Satellite and radio receivers sit on top of a spraying drone's body, and this cover keeps sun, rain and chemical drift off them without blocking the satellite signals. Heights count from the cover's seat, radii from the body's centre. Eight M4 hand screws at 195 mm radius, at 0° and every 45°, hold it down on rigid seats. A soft foam seal between 179 and 186 mm radius is compressed at the same level and pushes back with roughly 150 N in all. The tallest unit inside is a receiver that reaches 46 mm up and 133 mm out. Cables arch to about 51 mm near the middle. The operator removes the cover often, by hand. We need 200 a year.

Metal and carbon would shield the satellite receiver, so the cover is plastic. ASA stands up to sunlight. At 200 a year a shell this wide suits vacuum forming over one raised tool, with the flange then drilled and trimmed on a router.

Forming wants sides that lean in and no sharp steps. The shell starts at 181 mm radius, leans in from the flange and closes in a smooth crown 79 mm up. Over the receiver's outer edge it still leaves more than 15 mm.

The flange is flat and 2 mm thick. It runs out to 186 mm. With a sharp corner between shell and flange it would cover the seal's full 7 mm width, but a formed sheet can't follow that. So the tool has a 3 mm radius there; the flat starts at 182 mm and presses on the outer 4 mm of the seal, still all the way round. Eight ears, 18 mm wide, carry 5.5 mm holes for the screws outside the seal, so no screw hole can leak inward. The usual 4.5 mm for M4 would be too tight for a cover that lies in the sun. ASA grows about 0.07 mm per metre and kelvin more than the aluminium body, so 40 K of warming moves each hole out by 0.55 mm, and an M4 screw would have only 0.25 mm to spare. At 5.5 mm it has 0.75 mm.

Pressed over its full width, the seal's 150 N comes to about 19 N a screw; the 3 mm radius only lowers that. The rigid seats take any further tightening, so the operator can't bend the flange by turning too hard.

The model, in FreeCAD:

```python
"""Dome."""

import math
import FreeCAD as App
import Part
from FreeCAD import Vector

ARMS = 8
CLEAR = {3: 3.4, 4: 4.5, 5: 5.5}
PLATE_R = 186
EAR_R, EAR_W, EAR_BLEND = 195, 18, 6  # the dome's fixing ears, one between each pair of arms
DOME_WALL = 2  # as formed
DOME_BEND = 3  # the tool's radius between shell and flange
DOME_LINE = ((181, DOME_BEND), (177, 16), (165, 37), (147, 58), (123, 72), (86, 77), (0, 79))  # radius, height


def ring(radius, count=4, start=45):
    angles = [math.radians(start + k * 360 / count) for k in range(count)]
    return [(round(radius * math.cos(a), 3), round(radius * math.sin(a), 3)) for a in angles]


EARS = ring(EAR_R, ARMS)


def eared_disc():
    """The flange's outline: a disc with eight ears."""
    low, height, half = -PLATE_R, 2 * PLATE_R, EAR_W / 2
    disc = Part.makeCylinder(PLATE_R, height, Vector(0, 0, low))
    a, b = Vector(-EAR_R, -half, low), Vector(EAR_R, -half, low)
    c, d = Vector(EAR_R, half, low), Vector(-EAR_R, half, low)
    slot = Part.Face(Part.Wire([
        Part.LineSegment(a, b).toShape(),
        Part.Arc(b, Vector(EAR_R + half, 0, low), c).toShape(),
        Part.LineSegment(c, d).toShape(),
        Part.Arc(d, Vector(-EAR_R - half, 0, low), a).toShape(),
    ])).extrude(Vector(0, 0, height))
    slots = [slot.rotated(Vector(0, 0, 0), Vector(0, 0, 1), turn) for turn in range(0, 180, 360 // ARMS)]
    outline = disc.multiFuse(slots).removeSplitter()
    roots = [
        e for e in outline.Edges
        if e.BoundBox.ZLength > PLATE_R
        and abs(math.hypot(e.CenterOfMass.x, e.CenterOfMass.y) - PLATE_R) < 0.01
    ]
    return outline.makeFillet(EAR_BLEND, roots)


def inset_line(line, wall):
    """A turned shell's line, from its widest point on, moved in by the wall."""
    side = math.copysign(1, line[-1][1])
    moved = [(line[0][0] - wall, line[0][1])]
    for before, (r, z), after in zip(line, line[1:], (*line[2:], line[-1])):
        along = (Vector(*after) - Vector(*before)).normalize()
        moved.append((max(r - side * wall * along.y, 0), z + side * wall * along.x))
    return moved


def shell_curve(line):
    """A spline through the line's points, upright at the foot and level at the top."""
    curve = Part.BSplineCurve()
    curve.interpolate(
        Points=[Vector(r, 0, z) for r, z in line],
        InitialTangent=Vector(0, 0, 1),
        FinalTangent=Vector(-1, 0, 0),
    )
    return curve.toShape()


def bend(flat, z):
    """The quarter arc from the shell's foot to the flange's face at height z."""
    radius = DOME_BEND - z
    mid = radius * math.sqrt(0.5)
    return Part.Arc(
        Vector(flat - radius, 0, DOME_BEND),
        Vector(flat - mid, 0, DOME_BEND - mid),
        Vector(flat, 0, z),
    ).toShape()


def formed_sheet():
    """The shell with the bend at its foot, before the flange is trimmed."""
    room = inset_line(DOME_LINE, DOME_WALL)
    flat, edge = room[0][0] + DOME_BEND, EAR_R + EAR_W
    flange = Part.makePolygon([
        Vector(flat, 0, DOME_WALL),
        Vector(edge, 0, DOME_WALL),
        Vector(edge, 0, 0),
        Vector(flat, 0, 0),
    ])
    top, under = DOME_LINE[-1], room[-1]
    profile = Part.Wire([
        shell_curve(DOME_LINE),
        bend(flat, DOME_WALL),
        *flange.Edges,
        bend(flat, 0),
        shell_curve(room),
        Part.LineSegment(Vector(under[0], 0, under[1]), Vector(top[0], 0, top[1])).toShape(),
    ])
    return Part.Face(profile).revolve(Vector(0, 0, 0), Vector(0, 0, 1), 360)


outline, sheet = eared_disc(), formed_sheet()
dome = sheet.common(outline)  # trims the flange
# M5 clearance: the cover outgrows the body round its M4 screws in the sun
holes = [Part.makeCylinder(CLEAR[5] / 2, 3 * DOME_WALL, Vector(x, y, -DOME_WALL)) for x, y in EARS]
dome = dome.cut(holes)

result = dome
Part.show(result)
```
